Upper housing of a window cleaning robot, 50,000 a year. Datum: middle of the robot, z = 0 on the glass, y along it.

- Chassis rim at z = 35: round ends of radius 70 at y = ±74, hollow sides 66 from the middle at the waist. A lip of radius 68.6 stands 2.5 above it.
- Chassis posts for 2.9 mm tapping screws from below: (±24, ±129.5) at z = 54; (-55, 26) and (55, -26) at z = 46.
- Button, 15 mm, at (0, 53.5); lamps at (0, 78). Their board's top face is at z = 69, with holes at (±13, 53.5) and (13, 85).
- Top panel 252 x 88.4 x 0.8, flush. In it lies a smoked window, 61.5 along y, 34 wide and as thick as the panel, over the lamps and round the button.
- Power plug recess at the -y end, 16 wide, from z = 46 up. It is an open slot in the housing; a separate bay behind it lines it and carries the socket.
- Filler sleeve, 9.9 mm, at y = -74, z = 43.5 on the +x side; its plug's tether is 20 mm nearer the middle.
- Battery top at z = 75.8. Stay within 295 x 147 x 90.
- Lifted by one hand (11 N), pressed with 150 N; part of the fan's 4.4 l/s leaves here.

The outside is seen and handled, and at this volume a moulding pays for its slides, so I choose ABS with walls of about 2 mm.

The top stands at z = 80, which leaves the 2 mm roof just above the battery. A 0.8 mm recess takes the panel flush with a 0.3 mm seam. Each long side is cut by a hollow slope of 33 mm radius. In each slope a finger pocket 72 mm long goes 6 mm deeper, with a chamfer on its upper edge. Forty 1.5 mm holes in each pocket let air out.

Six drafted bosses reach down to the chassis posts with 2.3 mm pilots, and three smaller ones carry the button's board. The filler hole sits on a flat land, because a flange wouldn't seal on the round side. It is 9.6 mm, so the sleeve is squeezed by 0.3.

Under 150 N an 80 mm strip of roof, held at both sides of an 88 mm span, sees about 31 MPa. That is to be tested.

The part in CadQuery (millimetres):

```python
"""Shell."""

import math
import cadquery as cq

PAD_Y = 74  # each pad's axis from the middle
HEIGHT = 80
WALL = 2
DRAFT, RIB_DRAFT = 1, 0.6
WAIST_CENTRE = 682  # centre of the hollow arcs that join the round ends
SEAM_Z = 35  # shell on chassis
SKIRT = [(SEAM_Z, 70.8), (39.6, 70.7), (40.4, 70.2), (49.5, 70), (52, 69)]  # z, radius of the ends
DOME = [(52, 69, PAD_Y), (57, 68.4, PAD_Y), (62, 67.1, PAD_Y), (68, 65.2, 72.4), (74, 63.4, 69.7), (HEIGHT, 61.6, 66.4)]  # z, radius, centre
PANEL_T = 0.8
CEILING = HEIGHT - PANEL_T - WALL
SKIRT_INSIDE = [(SEAM_Z - 1, 68.9), (38, 68.8), (40, 68.2), (52, 67)]
DOME_INSIDE = [(52, 67, PAD_Y), (57, 66.3, PAD_Y), (62, 64.9, PAD_Y), (68, 62.9, 72.4), (73, 61.3, 70.2), (CEILING, 60, 68)]
COVE_X, COVE_Z, COVE_R = 77.3, 88.7, 33  # the hollow slope along each side
GRIP_DEPTH, GRIP_HALF, GRIP_Z = 6, 36, (59.5, 77)
GRIP_CORNERS, GRIP_BLEND, GRIP_LIP = (12, 3), 1.5, 0.6  # lower and upper corners; round its floor; chamfer on the edge that the fingers pull on
GRIP_X, GRIP_LEAN, GRIP_FLARE = 53.5, 0.87, 0.5  # middle of its mouth, run of the mouth per mm of height, flare of its ends
VENT_D, VENT_PITCH, VENT_Z, VENT_ROWS = 1.5, 5.7, 63.6, (9, 10, 11, 10)
VENT_RISE = 2.7
NOTCH_Y, NOTCH_Z, NOTCH_W = -138, 46, 16
PANEL_W, PANEL_R, PANEL_CENTRE = 88.4, 60, 66
SEAM = 0.3  # round panel, window and button
BUTTON_Y, BUTTON_D = 53.5, 15  # level with the window
BUTTON_COLLAR_Z = 75.5
LIGHT_Y, LIGHT_HOLE = 78, (20, 14)  # opening for lamps and infrared receiver under the window
FILLER_Z, FILLER_X, FILLER_HOLE, FILLER_LAND = 43.5, 70.8, 9.6, 14  # on a flat land on the +X side
TETHER_L, TETHER_HOLE = 20, 2.6  # from the filler to the hole for its plug's stud
PILOT = 2.3
BOSS = 5.8
BOARD_PILOT = 1.7
BOARD_BOSS = 4.6
SHELL_POSTS = [(24, 129.5, 54, 68.5), (-24, 129.5, 54, 68.5), (-55, 26, 46, 56.5)]  # x, y, height of the joint and of the pilot's end; each has a twin
PAD_R = 73.5
BOARD_T = 1.6
KEY_Z = 67.4
KEY_HOLES = [(-13, BUTTON_Y), (13, BUTTON_Y), (13, 85)]


def waisted(z, r, centre=PAD_Y):
    """The plan of the body at height z: two round ends of radius r, joined by hollow arcs."""
    span = math.hypot(WAIST_CENTRE, centre)
    x, y, waist = r * WAIST_CENTRE / span, centre - r * centre / span, WAIST_CENTRE - span + r
    ring = [(x, y), (0, centre + r), (-x, y), (-waist, 0), (-x, -y), (0, -centre - r), (x, -y), (waist, 0), (x, y)]
    return cq.Wire.assembleEdges([cq.Edge.makeThreePointArc(*[cq.Vector(*p, z) for p in ring[k:k + 3]]) for k in (0, 2, 4, 6)])


def lofted(rows, ruled=True):
    return cq.Solid.makeLoft([waisted(*row) for row in rows], ruled)


def rod(start, way, d, length):
    return cq.Solid.makeCylinder(d / 2, length, cq.Vector(*start), cq.Vector(*way))


def pin(at, d, z0, z1):
    return rod((at[0], at[1], min(z0, z1)), (0, 0, 1), d, abs(z1 - z0))


def boss(at, d, tip, root, draft=RIB_DRAFT):
    """A drafted round boss or cored hole: d across at its tip, wider at its root."""
    grow = abs(root - tip) * math.tan(math.radians(draft))
    return cq.Solid.makeCone(d / 2, d / 2 + grow, abs(root - tip), cq.Vector(at[0], at[1], tip), cq.Vector(0, 0, root - tip))


def pilot(at, bottom, mouth, d=PILOT):
    """The cored hole for a tapping screw; it has its size where the screw bites."""
    return boss(at, d - 2 * (abs(mouth - bottom) - 4) * math.tan(math.radians(RIB_DRAFT)), bottom, mouth)


def group(shapes):
    return cq.Workplane("XY").newObject(shapes)


def both(*shapes):
    """Features and their twins, half a turn round the middle."""
    return group([*shapes, *(shape.rotate(cq.Vector(0, 0, 0), cq.Vector(0, 0, 1), 180) for shape in shapes)])


def twins(points):
    return [*points, *((-p[0], -p[1], *p[2:]) for p in points)]


def cove(side, r=COVE_R, inward=0):
    return rod((side * (COVE_X - inward), -2 * PAD_Y, COVE_Z), (0, 1, 0), 2 * r, 4 * PAD_Y)


def grip_outline(depth, grow=0):
    """The grip's outline on a plane that leans with the slope, depth outside its mouth."""
    half = GRIP_HALF + GRIP_FLARE * depth + grow
    low, high = GRIP_Z[0] - grow - 0.04 * depth, GRIP_Z[1] + 3 * grow + 0.03 * depth
    corners = [cq.Vector(*p, 0) for p in ((-half, low), (half, low), (half, high), (-half, high))]
    flat = cq.Face.makeFromWires(cq.Wire.makePolygon(corners, close=True))
    flat = flat.fillet2D(GRIP_CORNERS[0] + grow, [v for v in flat.Vertices() if v.Center().y < low + 0.01])
    flat = flat.fillet2D(GRIP_CORNERS[1], [v for v in flat.Vertices() if v.Center().y > high - 0.01])
    lean = cq.Matrix([[0, -GRIP_LEAN, 1, GRIP_X + depth + GRIP_LEAN * sum(GRIP_Z) / 2], [1, 0, 0, 0], [0, 1, 0, 0], [0, 0, 0, 1]])
    return flat.outerWire().transformGeometry(lean)


def scoop(grow=0):
    return cq.Solid.makeLoft([grip_outline(depth, grow) for depth in (-GRIP_DEPTH - 9, 5)], True)


def grip(grow=0):
    """The finger pocket on the +X side; with grow, its wall as seen from inside."""
    pocket = cq.Workplane(obj=scoop(grow)).intersect(cq.Workplane(obj=cove(1, COVE_R + grow, GRIP_DEPTH)))
    return pocket.val() if grow else pocket.faces("%CYLINDER").edges().fillet(GRIP_BLEND).val()


def grip_lip():
    """Takes the sharp edge off the grip's roof, and runs on outward."""
    z = GRIP_Z[1]
    x = COVE_X - math.sqrt(COVE_R ** 2 - (COVE_Z - z) ** 2) - GRIP_LIP
    return (
        cq.Workplane("XZ")
        .polyline([(x - 0.5, z - 0.8), (2 * PAD_R, z - 0.8), (2 * PAD_R, z + 1.8), (x + 0.5, z + 0.8)])
        .close()
        .extrude(GRIP_HALF - GRIP_CORNERS[1], both=True)
        .val()
    )


def vents():
    return [rod((GRIP_X - 18, (k - (count - 1) / 2) * VENT_PITCH, VENT_Z + row * VENT_RISE), (1, 0, 0), VENT_D, 20)
            for row, count in enumerate(VENT_ROWS) for k in range(count)]


def notch():
    """The upright slot for the angled power plug."""
    return (
        cq.Workplane("XY", origin=(0, NOTCH_Y - NOTCH_W / 2, HEIGHT + 1))
        .slot2D(2 * NOTCH_W, NOTCH_W, 90)
        .extrude(NOTCH_Z - HEIGHT - 1, taper=RIB_DRAFT)
    )


def filler_holes():
    """For the sleeve, and for the stud of the plug's tether."""
    return [cq.Solid.makeCone(d / 2 - 0.07, d / 2 + 0.03, 8, cq.Vector(FILLER_X - 8, y, FILLER_Z), cq.Vector(1, 0, 0))
            for d, y in ((FILLER_HOLE, -PAD_Y), (TETHER_HOLE, TETHER_L - PAD_Y))]


def panel_outline(grow=0):
    return (
        cq.Sketch()
        .slot(2 * PANEL_CENTRE, 2 * (PANEL_R + grow), 90)
        .rect(PANEL_W + 2 * grow, 4 * PAD_Y, mode="i")
        .vertices()
        .fillet(1 + grow)
    )


def shell_skin():
    land = cq.Solid.makeCone(FILLER_LAND / 2, FILLER_LAND / 2 + 0.3, 3, cq.Vector(FILLER_X, -PAD_Y, FILLER_Z), cq.Vector(-1, 0, 0))
    panel = cq.Workplane("XY", origin=(0, 0, HEIGHT)).placeSketch(panel_outline(SEAM)).extrude(-PANEL_T)
    return (
        cq.Workplane(obj=lofted(SKIRT))
        .union(cq.Workplane(obj=lofted(DOME, ruled=False)))
        .union(cq.Workplane(obj=land))
        .cut(group([cove(1), cove(-1)]))
        .cut(notch())
        .cut(panel)
    )


def shell_room():
    """The hollow of the shell, round its bosses."""
    room = (
        cq.Workplane(obj=lofted(SKIRT_INSIDE))
        .union(cq.Workplane(obj=lofted(DOME_INSIDE, ruled=False)))
        .cut(group([cove(1, COVE_R + WALL), cove(-1, COVE_R + WALL)]))
        .cut(both(grip(WALL)))
        .cut(group([boss(p, BOSS - 0.2, p[2], HEIGHT) for p in twins(SHELL_POSTS)] + [boss(p, BOARD_BOSS, KEY_Z + BOARD_T, HEIGHT) for p in KEY_HOLES]))
        .union(group([pilot(p, p[3], p[2]) for p in twins(SHELL_POSTS)] + [pilot(p, CEILING, KEY_Z + BOARD_T, BOARD_PILOT) for p in KEY_HOLES]))
        .cut(group([boss((0, BUTTON_Y), BUTTON_D + 3.4, BUTTON_COLLAR_Z, HEIGHT)]))
    )
    # openings for button and lamps
    button = pin((0, BUTTON_Y), BUTTON_D + 2 * SEAM, BUTTON_COLLAR_Z - 1, HEIGHT - PANEL_T)
    light = (
        cq.Workplane("XY", origin=(0, LIGHT_Y, CEILING))
        .placeSketch(cq.Sketch().rect(*LIGHT_HOLE).vertices().fillet(3))
        .extrude(WALL, taper=DRAFT)
    )
    return room.union(cq.Workplane(obj=button)).union(light)


result = (
    shell_skin()
    .cut(both(grip(), grip_lip()))
    .cut(shell_room())
    .cut(both(*vents()))
    .cut(group(filler_holes()))
)
```
